Datum: centre of the plate, seen from the front.

- Carries the switchgear of a machine's control cabinet, so that it can be wired on the bench and put in whole.
- Rear wall: four M6 studs at (±230, ±200); nuts hold the plate 5.2 mm off the wall.
- Two 35 mm rails, each on M4 screws at x ±205, at heights +110 and -80. Units on the upper rail are up to 140 mm high, on the lower up to 100.
- Weight with rails: about 4.6 kg.
- The cabinet's earth wires meet here at one M6 stud, low on the right; the plate itself must be earthed.
- It goes in through a door opening 570 mm wide. Inside it is dry, up to 50 °C.
- 100 a year.

Only 45 N hang on the plate, so a flat 2 mm sheet without folds will do. Galvanised DX51D needs no paint, and bare zinc gives the earth stud and the rails metal contact. Laser cutting does the outline and all holes in one pass.

At 500 x 440 mm it passes the 570 mm opening with 35 mm to spare on each side and leaves 20 mm of sheet outside the wall studs. The corners have a 5 mm radius for the fitter's hands.

The four stud holes are 6.6 mm, which allows for small errors between wall and plate. The rails' screws go into self-clinching M4 nuts in 5.4 mm holes, so nobody has to reach behind. The nuts stand 2 mm out at the back, inside the 5.2 mm gap. A 6 mm hole at (190, -170) takes a pressed earth stud.

The model, in CadQuery:

```python
"""Mounting plate."""

import cadquery as cq

CLEAR = {3: 3.4, 4: 4.5, 5: 5.5, 6: 6.6, 8: 9, 10: 11, 16: 17.5}
CLINCH = {3: 4.2, 4: 5.4}


def corners(a, b, x=0, y=0):
    return [(x + i * a, y + j * b) for j in (-1, 1) for i in (-1, 1)]


T = 2
PLATE_SIZE = (500, 440)
PLATE_STUDS = corners(230, 200)
EARTH_STUD = (190, -170)
DIN_Z, DIN_SCREW_X = (110, -80), 205

result = (
    cq.Workplane("XY")
    .rect(*PLATE_SIZE)
    .extrude(-T)
    .edges("|Z")
    .fillet(5)
    .pushPoints(PLATE_STUDS)
    .circle(CLEAR[6] / 2)
    .cutBlind(-T)
    .pushPoints([EARTH_STUD])
    .circle(6 / 2)
    .cutBlind(-T)
    .pushPoints([(s * DIN_SCREW_X, z) for z in DIN_Z for s in (-1, 1)])
    .circle(CLINCH[4] / 2)
    .cutBlind(-T)
)
```
